Please design the end piece that holds the motor's rear bearing and carries the electronics. Take z = 0 on the stator's rear face, z to the back; the electronics' spacer sits at z = 11.

The stator has a 35 H6 bore and a 56.4 mm square outline with corners cut back to 19 mm from the centre lines. Four M3 screws arrive through it at (±25.4, ±16) and reach z = 5. Cover screws, M3, come from behind at (25.4, 16), (-16, 25.4), (-25.4, -16) and (16, -25.4), 4.8 mm deep.

The bearing is 22 × 7 mm from z = 1 and shielded; it bears 32 N across and 73 N rearward. The 8 mm shaft runs on through the end piece to z = 14.5, where the electronics' encoder reads a magnet in its end. Winding and pins reach z = 7.2, between radius 18.7 and an octagon 51 mm across flats. A plug of 6.9 × 8.9 mm must pass near radius 22, at 234 to 253 degrees. The spacer has an 11.88 mm collar, a 2.88 mm peg at (0, 22) and M3 screws at (0, ±14.3), 4.2 mm deep. Yearly need: 30,000.

The rearward 73 N decides the pocket: it ends in a solid shoulder at z = 8, which also fixes the shaft's position. Inside the shoulder a recess about 17 mm wide and 1 mm deep keeps clear of the bearing's shield.

The body is die-cast A380, drafted 1 degree outside and 3 inside. Pocket and a 34.99 mm spigot for the stator bore are turned in one chucking, so that they share an axis.

The winding room is 8 mm deep. That clears the pins by 0.8 mm and leaves a 3 mm floor. A curved slot in the floor, 7.5 mm wide at its narrow end, passes the plug.

Two cover screws lie on the same axes as two stator screws. Six M3 threads through the full 11 mm therefore serve all eight; opposed tips stay 1.2 mm apart. The spacer's two threads are 5 mm deep and lie between the six cores that hollow the hub. Holes of 12 and 3 mm locate the spacer.

The part in CadQuery (millimetres):

```python
"""Rear bell."""

from math import cos, radians, tan
import cadquery as cq

FRAME = 56.4  # NEMA 23 square
SHELF, RELIEF_R, EDGE_R = 19, 4.5, 1.5  # corner reliefs that pass the head of an ISO 4762 M5 mounting bolt
SHAFT_HOLE_D = 12
SCREW_OUT, SCREW_SIDE = 25.4, 16  # tie and cover screws, from the axis
SCREW_D = 3
TAP_DRILL = 2.5
THREAD_SINK = 3.6
OUTER_DRAFT, INNER_DRAFT = 1, 3
LEAD_IN, ROOT_R = 0.3, 0.6
BELL_L = 11
BELL_ROOM = 26.2
REAR_ROOM_H = 8
HUB_D, SPIGOT_D, SPIGOT_H, SPIGOT_RELIEF = 35.7, 34.99, 1, 0.2
HUB_CORE_R, HUB_CORE_W, HUB_CORE_H, HUB_CORE_ARC, HUB_CORES = 14.3, 2.8, 5, 26, 6
BEARING_D = 22
BEARING_W = 7
BEARING_Z = 1  # the bearing's inner face
SHIELD_RELIEF_D, SHIELD_RELIEF_H = 18, 1  # inside the rear bell's shoulder, which takes a push on the shaft and sets the encoder's gap
LEAD_SLOT_R, LEAD_SLOT_W, LEAD_SLOT_ARC = 22.4, 7.8, (234, 253)  # passes the motor plug on its leads
CLOCK_AT, CLOCK_D = (0, 22), 3  # the spacer's peg
SPACER_SCREWS = [(0, y * HUB_CORE_R) for y in (1, -1)]
SPACER_TAP = 5
POLES = 8
TIE_SCREWS = [(x * SCREW_OUT, y * SCREW_SIDE) for x in (1, -1) for y in (1, -1)]
COVER_SCREWS = [(SCREW_OUT, SCREW_SIDE), (-SCREW_SIDE, SCREW_OUT), (-SCREW_OUT, -SCREW_SIDE), (SCREW_SIDE, -SCREW_OUT)]
POLE_ANGLE = 360 / POLES


def frame_outline():
    """The body's section: a square with four relieved corners."""
    relief = FRAME - 2 * SHELF
    return (
        cq.Sketch()
        .rect(FRAME, FRAME)
        .rarray(FRAME, FRAME, 2, 2)
        .rect(relief, relief, mode="s")
        .reset()
        .vertices("not (>X or <X or >Y or <Y)")
        .fillet(RELIEF_R)
        .reset()
        .vertices(">X or <X or >Y or <Y")
        .fillet(EDGE_R)
        .reset()
    )


def octagon(apothem, corner_r):
    return (
        cq.Sketch()
        .regularPolygon(apothem / cos(radians(POLE_ANGLE / 2)), POLES, POLE_ANGLE / 2)
        .vertices()
        .fillet(corner_r)
        .reset()
    )


def drafted(sketch, z0, z1, angle, end_r=0):
    """The sketch at z0, drawn up to z1, narrowing by the draft angle and rounded at its end."""
    prism = cq.Workplane("XY", origin=(0, 0, z0)).placeSketch(sketch).extrude(z1 - z0, taper=angle)
    if end_r:
        prism = prism.faces(">Z").edges().fillet(end_r)
    return prism


def revolved(profile, angle=360):
    """A turned body from its half section, as (radius, z) corners."""
    return cq.Workplane("XZ").polyline(profile).close().revolve(angle, (0, 0), (0, 1))


def drafted_slot(r, width, start, arc, z0, z1, angle, end_r=0):
    """A round-ended slot along an arc about the axis, narrowing from z0 up to z1 and rounded at its end."""
    low = width / 2
    high = low - (z1 - z0) * tan(radians(angle))
    middle = revolved([(r - low, z0), (r + low, z0), (r + high, z1), (r - high, z1)], arc)
    cap = revolved([(0, z0), (low, z0), (high, z1), (0, z1)], 180)
    first = cap.rotate((0, 0, 0), (0, 0, 1), 180).translate((r, 0, 0))
    last = cap.translate((r, 0, 0)).rotate((0, 0, 0), (0, 0, 1), arc)
    slot = middle.union(first).union(last)
    if end_r:
        slot = slot.faces(">Z").edges().fillet(end_r)
    return slot.rotate((0, 0, 0), (0, 0, 1), start)


def bell_room(height):
    """The room for the end turns, less the hub that stands in it."""
    hub = cq.Solid.makeCone(HUB_D / 2, HUB_D / 2 + height * tan(radians(INNER_DRAFT)), height)
    return (
        drafted(octagon(BELL_ROOM, 2), 0, height, INNER_DRAFT)
        .cut(cq.Workplane(obj=hub))
        .faces(">Z")
        .edges()
        .fillet(0.8)
    )


def hub_cores(top):
    core = drafted_slot(HUB_CORE_R, HUB_CORE_W, -HUB_CORE_ARC / 2, HUB_CORE_ARC, top, HUB_CORE_H, INNER_DRAFT, ROOT_R)
    cores = core
    for k in range(1, HUB_CORES):
        cores = cores.union(core.rotate((0, 0, 0), (0, 0, 1), k * 360 / HUB_CORES))
    return cores


def spigot():
    """Enters the stator's bore, and is turned in one chucking with the bearing pocket."""
    r = SPIGOT_D / 2
    return revolved([(0, -SPIGOT_H), (r - LEAD_IN, -SPIGOT_H), (r, LEAD_IN - SPIGOT_H), (r, SPIGOT_RELIEF), (0, SPIGOT_RELIEF)])


def bearing_pocket(floor):
    r = BEARING_D / 2
    return revolved([(0, -SPIGOT_H), (r + LEAD_IN, -SPIGOT_H), (r, LEAD_IN - SPIGOT_H), (r, floor), (0, floor)])


def turn_hub(body, floor):
    """Adds the hub's features on the side of the stack: spigot, cores and bearing pocket."""
    return (
        body.cut(cq.Workplane("XY").circle(HUB_D / 2 + 1).extrude(SPIGOT_RELIEF))
        .union(spigot())
        .cut(hub_cores(-SPIGOT_H))
        .cut(bearing_pocket(floor))
    )


def lead_way():
    start, end = LEAD_SLOT_ARC
    return drafted_slot(LEAD_SLOT_R, LEAD_SLOT_W, start, end - start, REAR_ROOM_H - 1, BELL_L, 2)


def rear_bell_body():
    """As it leaves the die, without machining stock."""
    shield_relief = cq.Sketch().circle(SHIELD_RELIEF_D / 2)
    return (
        drafted(frame_outline(), 0, BELL_L, OUTER_DRAFT)
        .cut(bell_room(REAR_ROOM_H))
        .cut(lead_way())
        .cut(drafted(shield_relief, 0, BEARING_Z + BEARING_W + SHIELD_RELIEF_H, INNER_DRAFT, ROOT_R))
    )


bell = (
    turn_hub(rear_bell_body(), BEARING_Z + BEARING_W)
    .copyWorkplane(cq.Workplane("YX"))
    .pushPoints([(y, x) for x, y in TIE_SCREWS])
    .cskHole(SCREW_D, THREAD_SINK, 90)
)

result = (
    bell.copyWorkplane(cq.Workplane("XY", origin=(0, 0, BELL_L)))
    .pushPoints([(0, 0)])
    .cskHole(SHAFT_HOLE_D, SHAFT_HOLE_D + 2 * LEAD_IN, 90)
    .pushPoints(COVER_SCREWS)
    .cskHole(SCREW_D, THREAD_SINK, 90)
    .pushPoints(SPACER_SCREWS)
    .cskHole(SCREW_D, THREAD_SINK, 90, SPACER_TAP)
    .pushPoints(SPACER_SCREWS)
    .hole(TAP_DRILL, SPACER_TAP + 1)
    .pushPoints([CLOCK_AT])
    .hole(CLOCK_D)
)
```
